Eight battery cells stand 24 mm before this tester's front panel, between a fixed lower rail and an upper rail set to their length; their probes push the upper rail up with 8 x 12 = 96 N. From the case's middle and the panel's lower edge, channels lie at x 27 ± 22, 66, 110 and 154. Each passes wires from z 13 to 127, and plugs needing 14 x 12 mm, with an 8 mm grommet, behind the lower rail (top z 27, 38 mm deep, open below). M4 rail screws sit at x -165.5 and 211.5: z 13 for the lower rail, z 125, 107, 89 and 71 for the upper, whose lower edge stands 35 mm plus the cell's length up, but at most 104 mm. Socket nuts, 19 mm across flats, sit in the lower rail at z 10.5, 17.5 mm left of each channel and 32.7 to 35.7 mm before the panel. A mains switch (22 x 28.5 mm) goes at x -198, z 33.5. Chassis walls stand 442.6 mm apart, 130.8 mm high, with M4 studs at z 98, 16 mm behind the panel's front face. Rack ears are screwed on through the walls at the same depth, with M4 at z 12 and 115.5. Two M4 studs, welded to the panel's back at x -105 and 159, z 37, hold it to the chassis's front lip. Volume: 3,000 yearly.

The panel is the frame for both rails, so I use 1.5 mm DC01, laser cut, bent and powder coated. The coat must leave the side flanges bare inside, round the stud slots: serrated nuts earth the panel to the chassis there, as it carries the mains switch.

Ten 5.4 mm holes in its face take M4 clinch nuts, four pairs of them for the upper rail. A screw at 1.2 N m clamps with 1.2 / (0.2 x 0.004) = 1,500 N; at a friction of 0.15 two hold 450 N against 96.

Eight slots 4 mm wide let the upper wires travel with the rail. Each ends in a 14 x 12 mm window for the plugs, hidden by the lower rail. The grommet's seat opens sideways into it, so a grommet already on its harness can be pushed in.

The lower edge bends forward and closes the lower rail from below. It is notched at the sockets, whose nuts reach down to z 1 or lower, into its thickness.

The side flanges measure 441.5 mm outside, 0.55 mm of play a side, and have open slots that slide over the studs. Two engraved scales with a tick every 5 mm start at z 35 and read cell lengths up to 69 mm directly.

The model, in FreeCAD:

```python
"""Front panel."""

import math

import FreeCAD as App
import Part
from FreeCAD import Vector

UP = Vector(0, 0, 1)
DOWN = Vector(0, 0, -1)
FRONT = Vector(0, -1, 0)
REAR = Vector(0, 1, 0)
SIDES = (-1, 1)
SHEET = 1.2  # chassis, cover, rear panel and inner walls
PLATE = 1.5  # front panel and rails
BEND = 1  # inside radius
RAIL_BEND = 1.5
SHEET_R = SHEET + BEND  # outside radii
PLATE_R = PLATE + BEND
RAIL_R = PLATE + RAIL_BEND
SEAM = 0.2
CASE_PLAY = 0.55  # a side, where one folded piece slides into another: 0.14 of powder and 0.3 of bending scatter fit into it
CASE_W = 445
CASE_H = 132
PANEL_H = 132.5  # three rack units, IEC 60297
WALL_X = CASE_W / 2 - SHEET  # inside faces
WALL_H = CASE_H - SHEET
EAR_Y = (16, 46)  # M4 seats for rack ears: the first in this panel's side flanges, the second in the chassis's walls
EAR_Z = (12, 115.5)
PANEL_FLANGE = 25
PANEL_X = WALL_X - CASE_PLAY  # outside of its side flanges; the side nuts draw the free upper ends of the walls onto them
SIDE_STUD_Y, SIDE_STUD_Z = 16, 98
STUD_HOLE = 6.5  # the panel finds its place between the walls before its nuts are tightened
CHANNELS = 8
PITCH = 44
CHANNEL_MID = 27
CHANNEL_X = [CHANNEL_MID + PITCH * (k - (CHANNELS - 1) / 2) for k in range(CHANNELS)]
SLOT_W = 4
PLUG_WINDOW, PLUG_WINDOW_Z = (14, 12), 13  # at a slot's foot, behind the lower rail: both plugs of a channel pass it
SLOT_Z = (PLUG_WINDOW_Z, 127)  # ends
GROMMET_DX, GROMMET_THROAT = -12, 6.5  # the lower wires' grommet is pushed from the window sideways into its seat
SCALE_SPAN = 355
SCALE_Z, SCALE_STEP, TICK_L = 35, 5, 3
SCALE_L = 70  # ends behind the upper rail
LINE_W, LINE_DEPTH = 0.5, 0.3
RAIL_MID = 23
RAIL_L = 364
RAIL_D = 38
RAIL_SCREW_DX = 188.5
RAIL_SCREW_X = [RAIL_MID + side * RAIL_SCREW_DX for side in SIDES]
LOWER_SCREW_Z = 13
SETTING_TOP, SETTING_STEP, SETTINGS = 125, 18, 4  # the nuts that the upper rail is screwed to
SETTING_Z = [SETTING_TOP - SETTING_STEP * k for k in range(SETTINGS)]
SOCKET_DX = -17.5
SOCKET_NOTCH = (24, 5)  # in the ledge under the rail
SMALL_GROMMET = {"sheet": 1.5, "hole": 8, "bore": 5, "outside": 12, "lip": 1.8}
SWITCH_X, SWITCH_Z = -198, 33.5
SWITCH_CUT = (28.5, 22)
CLINCH_SHANK = 5.4


def block(x, z, width, height, depth=PLATE):
    """A block centred on x and z that runs from the front face to the rear."""
    return Part.makeBox(width, depth, height, Vector(x - width / 2, 0, z - height / 2))


def slot(start, end, width, depth):
    """A slot by the centres of its ends. depth: the vector it is extruded by."""
    along = (end - start).normalize() * (width / 2)
    across = along.cross(Vector(depth).normalize())
    wire = Part.Wire([
        Part.LineSegment(start + across, end + across).toShape(),
        Part.Arc(end + across, end + along, end - across).toShape(),
        Part.LineSegment(end - across, start - across).toShape(),
        Part.Arc(start - across, start - along, start + across).toShape(),
    ])
    return Part.Face(wire).extrude(depth)


def fold(corner, out, way, leg, length, t=SHEET, r=BEND):
    """A square bend and its flange. corner: the middle of the outside corner; out: along the sheet toward it; way: along the flange."""
    axis = out.cross(way)
    outside = r + t

    def at(u, v):
        return corner + out * u + way * v - axis * (length / 2)

    def middle(radius):
        d = radius * math.sqrt(0.5)
        return at(-outside + d, outside - d)

    wire = Part.Wire([
        Part.Arc(at(-outside, 0), middle(outside), at(0, outside)).toShape(),
        Part.LineSegment(at(0, outside), at(0, leg)).toShape(),
        Part.LineSegment(at(0, leg), at(-t, leg)).toShape(),
        Part.LineSegment(at(-t, leg), at(-t, outside)).toShape(),
        Part.Arc(at(-t, outside), middle(r), at(-outside, t)).toShape(),
        Part.LineSegment(at(-outside, t), at(-outside, 0)).toShape(),
    ])
    return Part.Face(wire).extrude(axis * length)


RAIL_NUTS = [(x, z) for z in (*SETTING_Z, LOWER_SCREW_Z) for x in RAIL_SCREW_X]

flat = PANEL_X - PLATE_R
ledge, reach = RAIL_L - 2 * (RAIL_R + 1), RAIL_D - 0.5

panel = Part.makeBox(2 * flat, PLATE, PANEL_H - PLATE_R, Vector(-flat, 0, 0))
panel = panel.cut(block(RAIL_MID, 0, ledge, 2 * PLATE_R))
for side in SIDES:  # bend reliefs
    x = RAIL_MID + side * (ledge + PLATE) / 2
    z = PLATE_R + PLATE / 2
    panel = panel.cut(slot(Vector(x, 0, -z), Vector(x, 0, z), PLATE, REAR * PLATE))

openings = []
for x in CHANNEL_X:
    openings.append(block(x, sum(SLOT_Z) / 2, SLOT_W, SLOT_Z[1] - SLOT_Z[0]))
    window = block(x, PLUG_WINDOW_Z, *PLUG_WINDOW)
    openings.append(window.makeFillet(1, [e for e in window.Edges if abs(e.Length - PLATE) < 1e-6]))
    openings.append(Part.makeCylinder(SMALL_GROMMET["hole"] / 2, PLATE, Vector(x + GROMMET_DX, 0, PLUG_WINDOW_Z), REAR))
    openings.append(block(x + GROMMET_DX / 2, PLUG_WINDOW_Z, -GROMMET_DX, GROMMET_THROAT))
for x, z in RAIL_NUTS:
    openings.append(Part.makeCylinder(CLINCH_SHANK / 2, PLATE, Vector(x, 0, z), REAR))
openings.append(block(SWITCH_X, SWITCH_Z, SWITCH_CUT[1], SWITCH_CUT[0]))
panel = panel.cut(openings)

folds = [fold(Vector(0, 0, PANEL_H), UP, REAR, PANEL_FLANGE, 2 * flat, PLATE)]
# the top flange laps over the chassis's sides; the corners keep their bend relief
folds.append(Part.makeBox(CASE_W, PANEL_FLANGE - PLATE_R, PLATE, Vector(-CASE_W / 2, PLATE_R, PANEL_H - PLATE)))
for side in SIDES:
    flange = fold(Vector(side * PANEL_X, 0, WALL_H / 2), Vector(side, 0, 0), REAR, PANEL_FLANGE, WALL_H - 2 * (SHEET_R + SEAM), PLATE)
    inward = Vector(-side, 0, 0)
    holes = [Part.makeCylinder(CLINCH_SHANK / 2, PLATE, Vector(side * PANEL_X, EAR_Y[0], z), inward) for z in EAR_Z]
    # slides over the chassis's stud
    holes.append(slot(
        Vector(side * PANEL_X, SIDE_STUD_Y, SIDE_STUD_Z),
        Vector(side * PANEL_X, 2 * PANEL_FLANGE - SIDE_STUD_Y, SIDE_STUD_Z),
        STUD_HOLE,
        inward * PLATE,
    ))
    folds.append(flange.cut(holes))

lower = fold(Vector(RAIL_MID, PLATE, 0), DOWN, FRONT, reach, ledge, PLATE)  # closes the lower rail from below
notches = [
    Part.makeBox(
        SOCKET_NOTCH[0], 2 * SOCKET_NOTCH[1], PLATE,
        Vector(x + SOCKET_DX - SOCKET_NOTCH[0] / 2, PLATE - reach - SOCKET_NOTCH[1], 0),
    )
    for x in CHANNEL_X
]
folds.append(lower.cut(notches))
panel = panel.multiFuse(folds).removeSplitter()

lines = []  # the two height scales
for side in SIDES:
    x = RAIL_MID + side * SCALE_SPAN / 2
    lines.append(block(x, SCALE_Z + SCALE_L / 2, LINE_W, SCALE_L + LINE_W, LINE_DEPTH))
    for k in range(SCALE_L // SCALE_STEP + 1):
        lines.append(block(x - side * TICK_L / 2, SCALE_Z + k * SCALE_STEP, TICK_L, LINE_W, LINE_DEPTH))
panel = panel.cut(lines).removeSplitter()

result = panel
Part.show(result)
```
